Fitters read the voltage, the duty and the tightening torques of a contactor from this piece, under a truck and after years of hosing. It goes on the black plastic body, which is round, 47.2 mm across at mid-label and tapers by 0.6 degree per side. Above the sealing face the free band runs from 19 to 48.4 mm, and it spans 140 degrees between two lobes. Nothing rubs on it in use. The yearly number is 200,000.

Self-adhesive PET film, 0.15 mm thick, stands water and bends easily round the body. It is cut on a steel-rule die.

The label is 13.5 mm high and covers 108 degrees, which is 1.885 × 23.6 = 44.5 mm of length. That leaves 16 degrees to each lobe when centred, so it need not be placed exactly.

Over its height the body's radius changes by only 0.14 mm, and the two long edges differ by 0.27 mm. A plain rectangle therefore lies flat enough without being cut to a cone. The corners have a 0.6 mm radius, so there is no sharp point to lift.

The model, in FreeCAD:

```python
"""Label, as it lies on the body: z runs up the body's axis, from 0 at the label's mid-height, which is 41.3 mm above the sealing face."""

from math import radians, tan
import FreeCAD as App
import Part
from FreeCAD import Vector

draft_angle = 0.6
housing_h = 49.5
body_r = 23.5
label_arc = 108
label_h = 13.5
label_t = 0.15
label_corner = 0.6
label_z = 41.3
slope = tan(radians(draft_angle))
label_r = body_r + (housing_h - label_z) * slope

section = Part.Face(Part.makePolygon([
    Vector(label_r, 0, -label_h / 2),
    Vector(label_r, 0, label_h / 2),
    Vector(label_r + label_t, 0, label_h / 2),
    Vector(label_r + label_t, 0, -label_h / 2),
    Vector(label_r, 0, -label_h / 2),
]))
label = section.revolve(Vector(0, 0, 0), Vector(0, 0, 1), label_arc)
label = label.rotated(Vector(0, 0, 0), Vector(0, 0, 1), -label_arc / 2)

corners = [e for e in label.Edges if abs(e.Length - label_t) < 1e-6]
label = label.makeFillet(label_corner, corners)

result = label
Part.show(result)
```
